This piece joins a cooker's swinging arm to its hinge shaft. Datum: shaft axis; x along it from the arm's middle, y rearward, z up with the arm upright.

Neighbours:
- Shaft: 12 mm, with a 4 × 4 × 25 key centred at x 0, facing +y, top at y 7.5. Torque: up to 12 N m. The shaft must not creep sideways.
- Arm plate: front face at y 25; M5 screws at (x, z) = (±13, 14) and (0, 27).
- Hardened stop pin: 8 × 45 mm, parallel to the shaft at y 14, z 24.2, its end at x 52. It takes 153 N at x 47.
- Plastic arm skins: seated at x ±22, an M3 each at y 14, z −5.
- Leads 2.5 mm thick run in front, from (y, z) = (−21, 12) to (−3.4, 31).

Dry, inside the arm. 3,000 a year.

Apart from the two ends, the faces I need run parallel to the shaft, so one extruded section of 6063-T6, sawn 44 mm long, gives them without milling. The length puts both ends on the skins' seats. The section is 39 × 48 mm, with its front top corner cut off to let the leads pass.

The key presses on 1.5 mm of wall height over its 21 mm straight length: 12 / 0.006 = 2,000 N on 31.5 mm², or 63 MPa, which T6 aluminium bears. The keyway is broached right through. An M5 set screw comes in from the rear onto the key and stops the shaft creeping.

The pin is pressed 15 mm deep, from x 22 to 7. That ends it short of the plate's middle screw. Its load, 32.5 mm from the middle of the seat, presses the hole's edge with about 18 MPa.

Bore, pin hole and threads are made in one jig, so that the pin stands true to the shaft. What scatter is left is taken up by the adjustable stop screw on which the pin lands: that screw sets the arm's working height.

The model, in FreeCAD:

```python
"""Arm block."""

import math
import FreeCAD as App
import Part
from FreeCAD import Vector

REACH = 192
LIFT_SHAFT = 12
KEY = 4
KEY_DEEP = 2.5
PIN_R = 28
PIN_TURN = 60
PIN_D = 8
PIN_X = 7
BLOCK_HALF, BLOCK = 22, [(-14, -14, 2), (25, -14, 1), (25, 34, 1), (4, 34, 3), (-14, 15, 3)]
PLATE_Y = 25
PLATE_SCREWS = [(-13, 14), (13, 14), (0, 27)]
SHELL_SCREWS = [(14, -5), (18, REACH)]
TIGHT = 0.02  # interference of bearings and pins in metal
PITCH = {3: 0.5, 4: 0.7, 5: 0.8, 6: 1, 8: 1.25}
X = Vector(1, 0, 0)
Y = Vector(0, 1, 0)


def sin(angle):
    return math.sin(math.radians(angle))


def cos(angle):
    return math.cos(math.radians(angle))


def tan(angle):
    return math.tan(math.radians(angle))


def polar(r, angle):
    return r * cos(angle), r * sin(angle)


def corner(before, at, after, r):
    """Start, middle and end of the arc that rounds a corner."""
    a, b = (before - at).normalize(), (after - at).normalize()
    half = math.degrees(a.getAngle(b)) / 2
    return at + a * (r / tan(half)), at + (a + b).normalize() * (r / sin(half) - r), at + b * (r / tan(half))


def outline(points, x):
    """A closed face through (y, z, corner radius), square to the x axis."""
    at = [Vector(x, p[0], p[1]) for p in points]
    corners = [corner(at[k - 1], at[k], at[(k + 1) % len(at)], p[2]) for k, p in enumerate(points)]
    edges = []
    for this, following in zip(corners, corners[1:] + corners[:1]):
        edges.append(Part.Arc(*this).toShape())
        edges.append(Part.LineSegment(this[-1], following[0]).toShape())
    return Part.Face(Part.Wire(edges))


def drilled(r, depth, at, way):
    """A blind hole with a drill point, running from a place along way."""
    tip = Part.makeCone(r, 0, r * tan(31), at + way * depth, way)
    return Part.makeCylinder(r, depth, at, way).fuse(tip)


def tapped(d, thread, depth, at, way):
    """A blind tapped hole that runs from a place along way."""
    core = (d - PITCH[d]) / 2
    return drilled(core, depth, at, way).fuse(Part.makeCylinder(d / 2, thread, at, way))


M3_DEEP = (7.5, 9.5)
M5_DEEP = (13, 16)
PIN_AT, PIN_PILOT = polar(PIN_R, PIN_TURN), PIN_D - 0.2
KEY_TOP = LIFT_SHAFT / 2 - KEY_DEEP + KEY

block = outline(BLOCK, -BLOCK_HALF).extrude(X * (2 * BLOCK_HALF))
block = block.cut(Part.makeCylinder(LIFT_SHAFT / 2, 2 * BLOCK_HALF, X * -BLOCK_HALF, X))
for side in (-1, 1):
    block = block.cut(Part.makeCone(LIFT_SHAFT / 2, (LIFT_SHAFT + 1) / 2, 0.5, X * (side * (BLOCK_HALF - 0.5)), X * side))
block = block.cut(Part.makeBox(2 * BLOCK_HALF, KEY_TOP + 0.3, KEY, Vector(-BLOCK_HALF, 0, -KEY / 2)))
block = block.cut(Part.makeCylinder(5 / 2, PLATE_Y - KEY_TOP, Y * KEY_TOP, Y))
block = block.cut(Part.makeCylinder((PIN_D - TIGHT) / 2, BLOCK_HALF - PIN_X + 0.5, Vector(PIN_X - 0.5, *PIN_AT), X))
block = block.cut(drilled(PIN_PILOT / 2, 1, Vector(PIN_X, *PIN_AT), X * -1))
for x, z in PLATE_SCREWS:
    block = block.cut(tapped(5, *M5_DEEP, Vector(x, PLATE_Y, z), Y * -1))
for side in (-1, 1):
    block = block.cut(tapped(3, *M3_DEEP, Vector(side * BLOCK_HALF, *SHELL_SCREWS[0]), X * -side))

result = block.removeSplitter()
Part.show(result)
```
